This is the face that customers bolt their tools to, at the end of a 5 kg robot arm. It must follow ISO 9409-1-50-4-M6: 63 mm pilot, 31.5 mm recess, four M6 on a 50 mm circle at 0°, 90° and so on, and a 6 mm pin hole at 225°. The tool face is z = 0, with the arm at negative z.

It closes a round housing. The housing's seat is at z −15, inside an 83 mm counterbore whose rim ends at z −9. Its inner room is 68 mm across, with a 1.4 mm chamfer at the edge for a 68 × 1 O-ring. Six M3 threads, 7 mm deep, lie on a 75 mm circle from 0°. At 30° on that circle a 3 mm dowel stands out 3.5 mm. Wiring begins at z −18.5.

Loads are 19 N m about the axis and 58 N m of tilt. The joint has to be watertight to IP67. Build rate: 1,000 a year.

One turned piece of 6061-T6, drilled, tapped and reamed, then anodised black, keeps pilot and seat true to each other. The back is solid, so no tool hole leads water inward: the M6 threads are 9.5 mm deep and their drill ends 5.5 mm short of the back.

A 67.9 mm spigot, 2 mm long, enters the housing and closes the O-ring's chamfer. It ends at z −17, clear of the wiring. The shoulder is 82.94 mm across and centres in the counterbore. It is 6 mm thick and flush with the housing's rim at z −9.

Six M3 screws sink 3.2 mm into that shoulder. At 1.5 N m each clamps about 2.5 kN, so friction holds 6 × 2,500 × 0.15 × 0.0375 = 84 N m against 19. Tilt adds at most 4 × 58 / (6 × 0.075) = 520 N to one screw. The dowel's hole, 3.9 mm deep, only sets the angle.

The model, in FreeCAD:

```python
"""Tool flange."""

import math
import FreeCAD as App
import Part
from FreeCAD import Vector

PIN, PIN_SEAT, PIN_FIT = (3, 8), 4.5, 0.02  # dowels of tool flange and tool: size, depth pressed in, holes under and over size
PLAY, GUIDE_PLAY = 0.03, 0.1  # taken off pilots that centre, and off those that only guide
LEAD = 0.5
FLANGE_NOSE, FLANGE_LID, LID_R, LID_PCD, FLANGE_ROOM_R = 9, 15, 41.5, 75, 34
LID_SPIGOT = 2
ISO_PILOT, ISO_RECESS, ISO_RECESS_DEPTH, ISO_PCD, ISO_PIN = 63, 31.5, 6, 50, 6  # ISO 9409-1-50-4-M6
Z = Vector(0, 0, 1)
PITCH = {2: 0.4, 2.5: 0.45, 3: 0.5, 4: 0.7, 5: 0.8, 6: 1, 12: 1, 20: 1}
CLEAR = {2: 2.4, 2.5: 2.9, 3: 3.4, 4: 4.5, 5: 5.5, 6: 6.6}
SINK_D = {3: 6, 4: 8, 5: 9.5, 6: 11}


def polar(r, angle):
    return r * math.cos(math.radians(angle)), r * math.sin(math.radians(angle))


def circle(pcd, count, z, start=0.5):
    """Spots on a bolt circle; start is in pitches."""
    return [Vector(*polar(pcd / 2, (k + start) * 360 / count), z) for k in range(count)]


def drilled(d, depth, spots, into):
    return [Part.makeCylinder(d / 2, depth, spot, into) for spot in spots]


def tapped(m, depth, spots, into):
    """Blind threaded holes, with the drilled hole running on below the thread."""
    return drilled(m, depth, spots, into) + drilled(m - PITCH[m], depth + 2 * PITCH[m], spots, into)


def reamed(d, depth, spots, into):
    """Blind reamed holes, with the drilled hole running on below the fit."""
    return drilled(d, depth, spots, into) + drilled(round(d) - 0.2, depth + 0.6, spots, into)


def counterbored(m, depth, sink, spots, into):
    return drilled(CLEAR[m], depth, spots, into) + drilled(SINK_D[m], sink, spots, into)


def pin_holes(spots, into):
    """A dowel is pressed to the floor of one piece, and slides into the other."""
    return reamed(PIN[0] + PIN_FIT, PIN[1] - PIN_SEAT + 0.4, spots, into)


def eased(*outline):
    """A closed outline; a third number chamfers that corner."""
    out = []
    for before, corner, after in zip(outline[-1:] + outline, outline, outline[1:] + outline):
        for other in (before, after) if len(corner) > 2 else ():
            share = corner[2] / math.dist(corner[:2], other[:2])
            out.append((corner[0] + (other[0] - corner[0]) * share, corner[1] + (other[1] - corner[1]) * share))
        out += [corner] * (len(corner) == 2)
    return out


def half_section(outline):
    """The face of (radius, z) corners that is revolved about Z."""
    points = [Vector(r, 0, z) for r, z in outline]
    return Part.Face(Part.makePolygon(points + points[:1]))


def turned(outline, holes):
    piece = half_section(outline).revolve(Vector(0, 0, 0), Z, 360)
    return piece.cut(holes).removeSplitter()


LID_PIN = circle(LID_PCD, 6, -FLANGE_LID)[:1]  # the housing's dowel, which sets the tool flange's angle


def make_tool_flange():
    """The face is ISO 9409-1-50-4-M6."""
    lid, pilot, spigot, back = LID_R - PLAY, (ISO_PILOT - PLAY) / 2, FLANGE_ROOM_R - GUIDE_PLAY / 2, -FLANGE_LID - LID_SPIGOT
    outline = eased((0, back), (spigot, back, 0.3), (spigot, -FLANGE_LID), (lid, -FLANGE_LID, LEAD), (lid, -FLANGE_NOSE), (pilot, -FLANGE_NOSE),
                    (pilot, 0, LEAD), (ISO_RECESS / 2, 0, LEAD), (ISO_RECESS / 2, -ISO_RECESS_DEPTH), (0, -ISO_RECESS_DEPTH))
    holes = [*tapped(6, 9.5, circle(ISO_PCD, 4, 0, 0), -Z),
             *reamed(ISO_PIN + 0.01, 7, circle(ISO_PCD, 1, 0, 5 / 8), -Z),
             *counterbored(3, FLANGE_LID - FLANGE_NOSE, 3.2, circle(LID_PCD, 6, -FLANGE_NOSE, 0), -Z),
             *pin_holes(LID_PIN, Z)]
    return turned(outline, holes)


result = make_tool_flange()
Part.show(result)
```
